Two satellite antennas stand on the rear pods of our drone. Each needs a carrier that sits on the pod's mast, holds the antenna level and closes the underside of its dome.

Heights are from the mast's top. The mast is 9 mm tall, 16 mm across at its foot and 15.8 mm at the top, with a 12 mm bore for the coaxial lead. The antenna is a 41 mm disc whose underside must lie at +7 mm; a plug housing 11 mm across hangs 5 mm below it. It weighs 28 g. The dome has a 56 mm foot that rests at +8 mm. Three 2.2 x 6.5 mm tapping screws come down through 2 mm of it, on a radius of 27 mm, at 60, 180 and 300 degrees from the arm's outward direction.

Expect sun, rain, spray and rotor vibration. Nothing metallic may surround the antenna. Quantity is 1,200 a year.

Sun and radio reception settle the material: ASA stands up to weather and doesn't screen the antenna. The shape is a round bowl, moulded in two plates that part at its rim.

A socket 9 mm deep slides over the mast's full height. It tapers with the mast and leaves about 0.1 mm for adhesive, so the bowl stands straight without screws. From there a floor about 2 mm thick flares out to the 56 mm rim, which meets the dome's foot. Left plain, this joint would let spray in, and the floor slopes to the mast's open bore, which would lead the water down into the pod. The rim and the tops of the ears therefore get an unbroken bead of neutral-curing silicone before the dome is screwed down. It passes the screws on their inner side, so that water creeping down a thread stays outside the bowl.

Four radial ribs, 1.5 mm thick, rise to +7 mm and carry the antenna's disc, which is glued to them, as nothing else holds it down against vibration. They start 12.5 mm from the axis, which keeps them clear of the 11 mm plug housing. Ribs hold the disc at the right height with far less plastic than a solid seat, which would sink as it cools.

At the rim three ears, 6 mm deep with 1.8 mm pilot holes, take the 4.5 mm of thread that reaches through the dome. Outside the bowl they narrow downward by 0.75 degrees. Inside it, where the core pulls upward, the same slope would make an undercut of about 0.07 mm. There a pad covers each ear and leans the other way, widening toward the floor by 0.75 degrees.

The part in build123d (millimetres):

```python
"""Satellite dish. z runs up the mast's axis, with the mast's top at z = 39; x points outward along the arm."""

import math
from functools import cache
from build123d import *

ADD, CUT = Mode.ADD, Mode.SUBTRACT
DRAFT = math.tan(math.radians(0.75))
MAST_FOOT = 30
MAST_TOP = 39
MAST_D = 16
DISH_D = 56
DISH_TOP = 47
DOME_SCREW_R = 27
PATCH_Z = 46


def polar(r, angle):
    return r * math.cos(math.radians(angle)), r * math.sin(math.radians(angle))


HERE = Location()
DOME_SCREWS = [polar(DOME_SCREW_R, 60 + 120 * k) for k in range(3)]


def turned(profile, at=HERE, mode=ADD):
    """Revolves (radius, z) points about z."""
    with BuildSketch(Plane.XZ, mode=Mode.PRIVATE) as section:
        Polygon(*profile, align=None)
    add(at * revolve(section.sketch, Axis.Z, mode=Mode.PRIVATE), mode=mode)


def pegs(places, d, z0, z1, mode=ADD, draft=DRAFT, at=HERE):
    """Round bosses or holes, d across at z0 and narrowing toward z1."""
    h, base = abs(z1 - z0), Plane(origin=(0, 0, z0), x_dir=(0.8, 0.6, 0), z_dir=(0, 0, z1 - z0))
    peg = Solid.make_cone(d / 2, d / 2 - draft * h, h, base) if draft else Solid.make_cylinder(d / 2, h, base)
    add([at * Pos(*p) * peg for p in places], mode=mode)


def holes(places, d, z0, z1, at=HERE):
    pegs(places, d, z0, z1, CUT, 0, at)


def plan(corners, z, inset=0):
    """A wire at height z through anticlockwise corners (x, y, radius), moved in by inset."""
    edges, arcs = [], []
    for before, (x, y, r), after in zip(corners[-1:] + corners, corners, corners[1:] + corners):
        p = Vector(x, y, z)
        a, b = (p - Vector(*before[:2], z)).normalized(), (Vector(*after[:2], z) - p).normalized()
        turn = math.atan2(a.cross(b).Z, a.dot(b))
        p += Vector(0, 0, 1).cross(a + b).normalized() * (inset / math.cos(turn / 2))
        r = max(r - math.copysign(inset, turn), min(r, 1), r / 3) if r else 0
        reach = r * math.tan(abs(turn) / 2)
        arcs.append((p - a * reach, p + (b - a).normalized() * (r / math.cos(turn / 2) - r), p + b * reach, r))
    for arc, following in zip(arcs, arcs[1:] + arcs):
        edges += [Edge.make_three_point_arc(*arc[:3])] if arc[3] else []
        edges.append(Edge.make_line(arc[2], following[0]))
    return Wire(edges)


def stacked(corners, levels):
    """A body through one outline at several (z, inset)."""
    return Solid.make_loft([plan(corners, z, inset) for z, inset in levels], ruled=True)


def both_sides(left):
    """An anticlockwise outline from its left half, given from front to back."""
    return left + [(x, -y, r) for x, y, r in left[::-1]]


def ribs(places, length, width, z0, z1, mode=ADD, r=0):
    """Drafted ribs, pads or windows, full size at z0."""
    rib = stacked(both_sides([(length / 2, width / 2, r), (-length / 2, width / 2, r)]), [(z0, 0), (z1, abs(z1 - z0) * DRAFT)])
    add([p * rib for p in places], mode=mode)


def dome_ears(z0, z1):
    ribs([Rot(0, 0, 60 + 120 * k) * Pos(DOME_SCREW_R, 0) for k in range(3)], 5, 5.6, z0, z1, r=2.3)


@cache
def make_satellite_dish():
    r = DISH_D / 2
    with BuildPart() as dish:
        turned([(MAST_D / 2 + 0.1, MAST_FOOT), (11.2, MAST_FOOT), (11.6, 37), (r - 2, 40), (r - 0.07, 42), (r, DISH_TOP), (r - 2, DISH_TOP),
                (r - 2.2, 42.8), (r - 3, 41.9), (10, MAST_TOP), (MAST_D / 2 - 0.02, MAST_TOP)])
        dome_ears(DISH_TOP, DISH_TOP - 6)  # their tops and the rim are sealed to the dome with silicone
        ribs([Rot(0, 0, 60 + 120 * k) * Pos(DOME_SCREW_R - 1.5, 0) for k in range(3)], 2.2, 5.8, DISH_TOP - 6, DISH_TOP, r=0.5)  # covers the ears inside the bowl, drafted for the core
        ribs([Rot(0, 0, 90 * k + 45) * Pos(16, 0) for k in range(4)], 7, 1.5, 39.3, PATCH_Z)  # the antenna's seat
        holes(DOME_SCREWS, 1.8, DISH_TOP, DISH_TOP - 7)
    return dish.part


result = make_satellite_dish()
```
